The fork ends a robot's upper arm and holds the wrist between two cheeks. Datum: wrist centre, x across, y rearward, z up.
- Arm tube: bore 106, bottom at y 443, rim at y 440; flange 16 thick inside it, 5 mm pin at radius 44 below.
- Right cheek: reducer, body 72, flange 90 seated at x 72, six M4 on an 81 circle.
- Left cheek: bearing carrier, body 78, flange 90 seated at x −72, six M3 on an 84 circle.
- The wrist is 115 wide and swings at 115 radius.
- Two motors, 40 square and 118 long, drive by belts of 830 mm (right) and 700 mm (left), 5 mm pitch, with 20 teeth at both ends. Each motor hangs on a plate, 80 × 41 × 4, that is held by four M4 at 66 × 24 and slides 4 mm in its slots to tighten the belt. Covers close both outsides.
- A 28 mm cable leaves the tube's centre, arches up between the cheeks and drops through the wrist. Five 4 mm leads share the tube's 54 mm mouth with it: four for the motors, one for the torch.

Load: 85 Nm static bending at the tube from wrist and payload, 150 Nm twist. Every kilogram counts against the shoulder. Spatter. 400 a year.

Mass far out on the arm asks for aluminium, and the shape, two cheeks with a hollow bridge, asks for casting: A356 in sand, round two cores, milled in three set-ups.

The cheeks stand 119 mm apart and leave the wrist 2 mm on each side. They are 12.5 mm thick at the wrist and deepen toward the root, where the bending grows.

Both motors are nearly as long as the fork is wide, so they lie one behind the other in a bridge above the cable's way. I set them 56 mm above the wrist axis. The belts then put them at y = √(365² − 56²) = 361 and √(300² − 56²) = 295, which leaves 26 mm between their bodies for the leads. Each sits on a milled ledge and comes out sideways.

The root is screwed to the tube from between the cheeks by eight M6, so nothing stands out around the joint.

The model, in build123d:

```python
"""Fork."""

import functools
import math
from dataclasses import dataclass, replace
from build123d import *

X, Y, Z = Vector(1, 0, 0), Vector(0, 1, 0), Vector(0, 0, 1)
FLOOR = Vector(0, 0, 0)  # the part's origin, at the wrist centre
DRAFT, STOCK = 1.5, 3  # of sand castings
LEAD = 0.5  # lead-in chamfer
WIDE_SLIP = 0.12
PITCH = {3: 0.5, 4: 0.7, 5: 0.8, 6: 1, 8: 1.25, 10: 1.5, 12: 1.75, 16: 2}
TAP_DRILL = {3: 2.5, 4: 3.3, 5: 4.2, 6: 5, 8: 6.8, 10: 8.5, 12: 10.2, 16: 14}
CLEARANCE = {3: 3.4, 4: 4.5, 5: 5.5, 6: 6.6, 8: 9, 10: 11, 12: 13.5, 16: 18}
HEAD = {3: 5.5, 4: 7, 5: 8.5, 6: 10, 8: 13, 10: 16, 12: 18, 16: 24}
KEY = {3: 2.5, 4: 3, 5: 4, 6: 5, 8: 6, 10: 8, 12: 10, 16: 14}
COUNTERBORE = {3: 6.5, 4: 8, 5: 10, 6: 11, 8: 15, 10: 18, 12: 20, 16: 30}
POINT = 1 / math.tan(math.radians(70))  # height of a 140 degree drill point, a millimetre of radius
ADD, CUT, KEEP = Mode.ADD, Mode.SUBTRACT, Mode.INTERSECT


def spot(axis, level, u=0, v=0):
    """The point (u, v) of the plane across an axis. X: u, v = y, z. Y: x, z. Z: x, y."""
    return Vector(level, u, v) if axis.X else Vector(u, level, v) if axis.Y else Vector(u, v, level)


def polar(r, angle, centre=(0, 0)):
    return centre[0] + r * math.cos(math.radians(angle)), centre[1] + r * math.sin(math.radians(angle))


def ring(pcd, count, start=0, centre=(0, 0)):
    return [polar(pcd / 2, start + 360 * k / count, centre) for k in range(count)]


def grid(us, vs):
    return [(u, v) for k, v in enumerate(vs) for u in (us if k % 2 == 0 else us[::-1])]


def oblong(u0, u1, v0, v1, r=0):
    return [(u0, v0, r), (u1, v0, r), (u1, v1, r), (u0, v1, r)]


def lean(height):
    return abs(height) * math.tan(math.radians(DRAFT))


def bends(corners):
    """For each corner (u, v, radius): its point, the directions in and out, the angle that it turns and its radius."""
    points = [Vector(*c[:2]) for c in corners]
    for k, c in enumerate(corners):
        way_in, way_out = (points[k] - points[k - 1]).normalized(), (points[(k + 1) % len(points)] - points[k]).normalized()
        yield points[k], way_in, way_out, math.atan2(way_in.cross(way_out).Z, way_in.dot(way_out)), c[2] if len(c) > 2 else 0


def grown(corners, by):
    """The same outline, larger all round."""
    hand = math.copysign(1, sum(b[3] for b in bends(corners)))
    out = []
    for point, way_in, way_out, angle, r in bends(corners):
        moved = point + (way_in + way_out).normalized().cross(Z) * (hand * by / math.cos(angle / 2))
        out.append((moved.X, moved.Y, max(r + by * hand * math.copysign(1, angle), 0) if r else 0))
    return out


def spans(corners):
    """The lines (start, end) and arcs (start, middle, end, signed radius) of an outline."""
    rounds = []
    for point, way_in, way_out, angle, r in bends(corners):
        back, bulge = r * abs(math.tan(angle / 2)), r / math.cos(angle / 2) - r
        middle = point + (way_out - way_in).normalized() * bulge if r else point
        rounds.append((point - way_in * back, middle, point + way_out * back, math.copysign(r, angle)))
    for this, following in zip(rounds, rounds[1:] + rounds[:1]):
        if this[3]:
            yield this
        if (following[0] - this[2]).length > 1e-5:
            yield this[2], following[0]


def sketch(corners, place):
    """The face inside an outline; place(u, v) says where it lies."""
    runs = [[place(p.X, p.Y) for p in span[:3]] for span in spans(corners)]
    return Face(Wire([Edge.make_line(*run) if len(run) == 2 else Edge.make_three_point_arc(*run) for run in runs]))


def across(axis, level, corners):
    return sketch(corners, lambda u, v: spot(axis, level, u, v))


def prism(axis, corners, start, end, mode=ADD):
    extrude(across(axis, start, corners), end - start, dir=axis, mode=mode)


def drafted(axis, corners, parting, *ends, mode=ADD):
    """A prism that has its outline at the first end, and widens by the draft toward the parting."""
    widest = lean(ends[0] - parting)
    levels = sorted([parting, *ends])
    loft([across(axis, h, grown(corners, widest - lean(h - parting))) for h in levels], ruled=True, mode=mode)


def turn(axis, profile, centre=(0, 0), mode=ADD):
    """Revolves a profile of corners (radius, level, fillet) about an axis through centre."""
    face = sketch(profile, lambda r, h: spot(axis, h, centre[0], centre[1] + r))
    revolve(face, Axis(spot(axis, 0, *centre), axis), mode=mode)


def disc(axis, d, start, end, centre=(0, 0), mode=ADD):
    turn(axis, [(0, start), (d / 2, start), (d / 2, end), (0, end)], centre, mode)


def flow(axis, rows, section, stations=13, mode=ADD):
    """Lofts section(*sizes) through rows (level, *sizes), on curves that don't overshoot them."""
    rates = [[(q - p) / (b[0] - a[0]) for p, q in zip(a, b)] for a, b in zip(rows, rows[1:])]
    slopes = [rates[0], *([2 * p * q / (p + q) if p * q > 0 else 0 for p, q in zip(a, b)] for a, b in zip(rates, rates[1:])), rates[-1]]
    faces = []
    for i in range(stations):
        level = rows[0][0] + (rows[-1][0] - rows[0][0]) * i / (stations - 1)
        k = min(sum(row[0] <= level for row in rows), len(rows) - 1) - 1
        h = rows[k + 1][0] - rows[k][0]
        t = (level - rows[k][0]) / h
        sizes = [a + (b - a) * t * t * (3 - 2 * t) + h * t * (1 - t) * (p * (1 - t) - q * t)
            for a, b, p, q in zip(rows[k], rows[k + 1], slopes[k], slopes[k + 1])]
        faces.append(across(axis, level, section(*sizes[1:])))
    loft(faces, mode=mode)


def waisted(x0, x1, v0, v1, parting, radii):
    """A section x0 to x1 and v0 to v1 that is widest at the parting; radii anticlockwise from the corner (x0, v0)."""
    left, right = lean(parting - x0), lean(x1 - parting)
    return [(x0, v0 + left, radii[0]), (parting, v0), (x1, v0 + right, radii[1]),
        (x1, v1 - right, radii[2]), (parting, v1), (x0, v1 - left, radii[3])]


def bit(profile):
    """The solid of a profile about z, to be placed many times."""
    return Solid.revolve(sketch(profile, lambda r, h: Vector(r, 0, h)), 360, Axis.Z)


def cut(*features):
    """Takes holes, seats and flats out of the part."""
    for feature in features:
        add(feature, mode=CUT)


def frame(origin, axis, toward=None):
    """The place of a round piece: its z along axis, its x toward."""
    return Location(Plane(origin, x_dir=toward or (Y if axis.X else X), z_dir=axis))


@dataclass(frozen=True)
class Holes:
    """Plain holes from points, against up. fit: reamed."""
    points: tuple
    up: Vector
    d: float
    depth: float
    fit: bool = False

    def places(self, origin=FLOOR):
        at = Pos(origin) if isinstance(origin, Vector) else origin
        return [at * frame(p, self.up) for p in self.points]

    def seen_from(self, place):
        """The same pattern in the coordinates of a piece that stands at place."""
        own = Plane(place)
        return replace(self, points=tuple(own.to_local_coords(p) for p in self.points), up=own.to_local_coords(own.origin + self.up))

    def turned_over(self):
        return replace(self, up=-self.up)

    def repeated(self, profile):
        tool = bit(profile)
        return [tool.moved(place) for place in self.places()]

    def drilled(self):
        r = self.d / 2
        return self.repeated([(0, STOCK), (r, STOCK), (r, -self.depth), (0, -self.depth - r * POINT)])


@dataclass(frozen=True)
class Bolts(Holes):
    """Screws M d x depth whose heads bear at points and clamp grip. sunk: counterbore; wall: a thread that goes through;
    passage: the depth to which the tap drill runs on behind a plug."""
    grip: float = 0
    sunk: float = 0
    wall: float = 0
    passage: float = 0
    point: float = POINT
    kind: str = "ISO4762"

    @property
    def name(self):
        return f"{self.kind} M{self.d}x{self.depth}"

    @property
    def thread(self):
        return math.ceil(max(self.depth - self.grip, self.wall) + 2 * PITCH[self.d])

    @property
    def pilot(self):
        return self.passage or self.thread + math.ceil(2 * PITCH[self.d])

    def clear(self):
        r, wide, end = CLEARANCE[self.d] / 2, COUNTERBORE[self.d] / 2, -self.grip - LEAD
        top = [(0, self.sunk), (wide, self.sunk), (wide, 0), (r, 0)] if self.sunk else [(0, LEAD), (r, LEAD)]
        return self.repeated(top + [(r, end), (0, end)])

    def tapped(self):
        r, core, top = self.d / 2, TAP_DRILL[self.d] / 2, -self.grip
        steps = [(0, LEAD), (r, LEAD), (r, -self.thread), (core, -self.thread), (core, -self.pilot), (0, -self.pilot - core * self.point)]
        return self.repeated([(u, top + h) for u, h in steps])

    def threads(self):
        ends = [(p - self.up * self.grip, p - self.up * (self.grip + (self.wall or self.thread))) for p in self.points]
        return [{"male": False, "d": self.d, "pitch": PITCH[self.d], "from": list(a), "to": list(b)} for a, b in ends]

    def screws(self, origin=FLOOR):
        return [place * make_screw(self.kind, self.d, self.depth) for place in self.places(origin)]


def holes(up, level, spots, d, depth, fit=False):
    return Holes(tuple(spot(up, level, *s[:2]) for s in spots), up, d, depth, fit)


def bolts(up, level, spots, d, length, grip, **more):
    return Bolts(tuple(spot(up, level, *s[:2]) for s in spots), up, d, length, grip=grip, **more)


def dowels(up, level, spots, d):
    """Holes for ISO 2338 pins, 3 d long, that stand half in each of two pieces."""
    return holes(up, level, spots, d, 1.5 * d + 1, fit=True)


@dataclass(frozen=True)
class Seat:
    """A bore from mouth to floor, levels along the axis of up. fit: H7, with a lead-in; cored: the hole that it starts from."""
    up: Vector
    d: float
    mouth: float
    floor: float
    centre: tuple = (0, 0)
    cored: float = 0
    fit: bool = False

    def bored(self):
        r, depth, c = self.d / 2, abs(self.mouth - self.floor), LEAD * self.fit
        wall = [(r + c, STOCK), (r + c, 0), (r, -c)] if c else [(r, STOCK)]
        return bit([(0, STOCK), *wall, (r, -depth), (0, -depth)]).moved(frame(spot(self.up, self.mouth, *self.centre), self.up))


@dataclass(frozen=True)
class Flat:
    """A milled face at a level along the axis of up; all within its outline goes, to the height over."""
    up: Vector
    level: float
    outline: list
    over: float = 2 * STOCK

    def milled(self):
        return Solid.extrude(across(self.up, self.level, self.outline), self.up * self.over)


@functools.cache
def make_screw(kind, d, length):
    r, head, tip = d / 2, HEAD[d] / 2, min(0.12 * d, 0.6)
    shank = [(0, -length), (r - tip, -length), (r, tip - length), (r, 0)]
    top, key, socket = {"ISO4762": (d, KEY[d], 0.55 * d), "ISO7380": (0.55 * d, 0.625 * d, 0.33 * d), "ISO4026": (0, d / 2, 0.5 * d)}[kind]
    crown = {"ISO4762": [(head, 0), (head, 0.9 * d), (0.9 * head, d)],
        "ISO7380": [(0.95 * d, 0), (0.95 * d, 0.08 * d), (0.86 * d, 0.22 * d), (0.39 * d, top)], "ISO4026": []}[kind]
    with BuildPart() as screw:
        turn(Z, [*shank, *crown, (0, top)])
        prism(Z, ring(key / math.cos(math.pi / 6), 6), top - socket, top, CUT)
    return screw.part


@dataclass(frozen=True)
class StrainWave:
    """A strain-wave unit along z: output face on z = 0, input shaft toward +z with its flat toward +x."""
    hub: float
    body: float
    front: float
    flange: float
    seat: float
    flange_t: float
    tail: float
    ratio: int


J5_UNIT = StrainWave(46, 72, 4, 90, 26, 5, 44, 80)  # size 20
BELT_PITCH = 5
TUBE_FRONT = 440
TUBE_R = 58
TUBE_FLANGE_R = 73
FORK_SPIGOT, FORK_JOINT, FORK_FLOOR, INNER_FLANGE_T, TORCH_WAY_D = 106, TUBE_FRONT + 3, 428, 16, 54
FORK_BOLTS = bolts(-Y, FORK_FLOOR, [polar(34, a) for a in (0, 35, 145, 180, 216, 252, 288, 324)], 6, 30, FORK_JOINT - FORK_FLOOR, wall=INNER_FLANGE_T)
FORK_DOWEL = dowels(Y, FORK_JOINT, [polar(44, 270)], 5)
CHEEK_R = 50
CHEEK_IN = 59.5
CHEEK_OUT = 72
CHEEK_RISE = (14, 7)  # degrees, of the lower and the upper edge
CHEEK_REAR, ROOT_FRONT = 420, 406


def cheek_edge(y, upper):
    """The height of the straight edge that leaves the cheek's round end."""
    a = math.radians(CHEEK_RISE[upper])
    return y * math.tan(a) + (1 if upper else -1) * CHEEK_R / math.cos(a)


CHEEK = [(-CHEEK_R, cheek_edge(-CHEEK_R, 0), CHEEK_R), (160, cheek_edge(160, 0), 300), (CHEEK_REAR - 6, -8, 16), (CHEEK_REAR + 2, 94, 16),
    (310, cheek_edge(310, 1), 500), (-CHEEK_R, cheek_edge(-CHEEK_R, 1), CHEEK_R)]
KEEL_ROWS = [(105, -20, 69, 6), (180, -33, 67, 14), (260, -50, 63, 26), (340, -65, 58, 38), (ROOT_FRONT + 12, -72, 54, 44)]  # y, bottom, half width there, radius
GAP = [(-CHEEK_IN, -70), (CHEEK_IN, -70), (CHEEK_IN, 135, 200), (44, 300, 200), (42, ROOT_FRONT, 14),
    (-42, ROOT_FRONT, 14), (-44, 300, 200), (-CHEEK_IN, 135, 200)]  # x, y
BRIDGE_FRONT, BRIDGE_UNDER, MOTOR_HIGH, MOTOR_LEDGE, MOTOR_PLATE_T = 258, 28, 56, 64, 4
PULLEY_TEETH, BELT_LENGTHS = 20, {1: 830, -1: 700}  # right: J5, left: J6
MOTOR_Y = {side: math.sqrt(((length - PULLEY_TEETH * BELT_PITCH) / 2) ** 2 - MOTOR_HIGH**2) for side, length in BELT_LENGTHS.items()}
MOTOR_ROOM = oblong(BRIDGE_FRONT + 9, ROOT_FRONT - 16, BRIDGE_UNDER + 5.5, 78.5, 5)
COVER_SPOTS = [(66, -28.5), (150, -7.5), (240, -3), (340, -2), (405, 2), (409, 83), (240, 73), (150, 62), (66, 51.5)]
COVER_BOLTS = {s: bolts(X * s, s * (CHEEK_OUT + 16), COVER_SPOTS, 4, 25, 16, sunk=9, wall=13) for s in (1, -1)}
MOTOR_LEDGES = {s: Flat(X * s, s * MOTOR_LEDGE, oblong(y - 43, y + 43, MOTOR_HIGH - 21.5, MOTOR_HIGH + 21.5, 4.5), CHEEK_OUT - MOTOR_LEDGE + 1)
    for s, y in MOTOR_Y.items()}
MOTOR_WINDOWS = {s: oblong(y - 27, y + 27, MOTOR_HIGH - 21.3, MOTOR_HIGH + 21.3, 4.3) for s, y in MOTOR_Y.items()}
MOTOR_PLATE_SPOTS = grid((-33, 33), (-12, 12))
MOTOR_PLATE_BOLTS = {s: bolts(X * s, s * (MOTOR_LEDGE + MOTOR_PLATE_T), [(y + u, MOTOR_HIGH + v) for u, v in MOTOR_PLATE_SPOTS], 4, 12, MOTOR_PLATE_T)
    for s, y in MOTOR_Y.items()}
SUPPORT_BEARING, TRUNNION_FLANGE = (60, 78, 10), (90, 4)  # 6812
J5_CASE_SEAT = Seat(X, J5_UNIT.body, CHEEK_OUT, CHEEK_IN - 2, cored=66, fit=True)
TRUNNION_SEAT = Seat(-X, SUPPORT_BEARING[1] + 0.04, -CHEEK_OUT, 2 - CHEEK_IN, cored=72, fit=True)
J5_CASE_BOLTS = bolts(X, CHEEK_OUT + J5_UNIT.flange_t, ring(81, 6, 9), 4, 12, J5_UNIT.flange_t, wall=13)  # one head lies between the belt's spans
TRUNNION_BOLTS = bolts(-X, -CHEEK_OUT - TRUNNION_FLANGE[1], ring(84, 6, 41), 3, 12, TRUNNION_FLANGE[1], wall=13)
ROOT_ROOM_R, ROOT_ROOM_FRONT = 43, ROOT_FRONT - 10
TORCH_WAY = Seat(Y, TORCH_WAY_D, FORK_JOINT, FORK_FLOOR - STOCK - 1, cored=48, fit=True)
ROOT_SPOTFACE = Seat(-Y, 81, FORK_FLOOR - STOCK, FORK_FLOOR, cored=TORCH_WAY_D)
FORK_SHOULDER = TUBE_FRONT - 0.2  # the spigot's end bears, not the tube's rim
LEAD_WAY = oblong(-40, 40, MOTOR_Y[-1] + 22, MOTOR_Y[1] - 22, 6)  # x, y


def keel_section(bottom, half, r):
    return [(0, bottom), (half, bottom + lean(half), r), (CHEEK_OUT - 1.5, -9), (CHEEK_OUT - 1.5, 20),
        (1.5 - CHEEK_OUT, 20), (1.5 - CHEEK_OUT, -9), (-half, bottom + lean(half), r)]


@functools.cache
def fork_pattern():
    out, rear = CHEEK_OUT + STOCK, TUBE_FRONT + STOCK
    with BuildPart() as body:
        drafted(X, CHEEK, 0, out, -out)
        flow(Y, KEEL_ROWS, keel_section, 9)
        turn(Y, [(0, ROOT_FRONT - 4), (TUBE_FLANGE_R - 3, ROOT_FRONT - 2), (TUBE_FLANGE_R + 1, CHEEK_REAR + 4, 6),
            (TUBE_R + 2, TUBE_FRONT), (TUBE_R + 2, rear + 8), (0, rear + 8)])
        prism(Z, waisted(-80, 80, -90, rear + 4.5, 0, (0, 0, 0, 0)), -100, 120, KEEP)
    return body.part


@functools.cache
def fork_cores():
    """The space between the cheeks with their eyes, and the motor room in the bridge."""
    out = CHEEK_OUT + STOCK
    with BuildPart() as gap:
        prism(Z, GAP, -90, 110)
        prism(X, oblong(BRIDGE_FRONT, 440, BRIDGE_UNDER, 130, 8), -70, 70, CUT)
        disc(X, J5_CASE_SEAT.cored, 0, out)
        disc(X, TRUNNION_SEAT.cored, -out, 0)
        turn(Y, [(0, ROOT_ROOM_FRONT), (ROOT_ROOM_R, ROOT_ROOM_FRONT, 2), (ROOT_ROOM_R, ROOT_SPOTFACE.mouth, 2),
            (24, ROOT_SPOTFACE.mouth), (24, TORCH_WAY.mouth + 6), (0, TORCH_WAY.mouth + 6)])
    with BuildPart() as room:
        prism(X, MOTOR_ROOM, -57, 57)
        prism(Z, LEAD_WAY, BRIDGE_UNDER, MOTOR_HIGH)
        for side, window in MOTOR_WINDOWS.items():
            prism(X, grown(window, -2), 0, side * out)
    return [gap.part, room.part]


spigot = (FORK_SPIGOT - WIDE_SLIP) / 2
with BuildPart() as fork:
    add(fork_pattern())
    cut(*fork_cores(), [Flat(X * s, s * CHEEK_OUT, oblong(-60, CHEEK_REAR + 24, -70, 104)).milled() for s in (1, -1)])
    turn(Y, [(0, FORK_JOINT), (spigot - LEAD, FORK_JOINT), (spigot, FORK_JOINT - LEAD),
        (spigot, FORK_SHOULDER), (90, FORK_SHOULDER), (90, 460), (0, 460)], mode=CUT)
    cut(*(s.bored() for s in (J5_CASE_SEAT, TRUNNION_SEAT, TORCH_WAY, ROOT_SPOTFACE)), [ledge.milled() for ledge in MOTOR_LEDGES.values()])
    for side, window in MOTOR_WINDOWS.items():
        prism(X, window, side * 55, side * CHEEK_OUT, CUT)
    screws = (J5_CASE_BOLTS, TRUNNION_BOLTS, *COVER_BOLTS.values(), *MOTOR_PLATE_BOLTS.values())
    cut([hole for b in screws for hole in b.tapped()], FORK_BOLTS.clear() + FORK_DOWEL.drilled())

result = fork.part
```
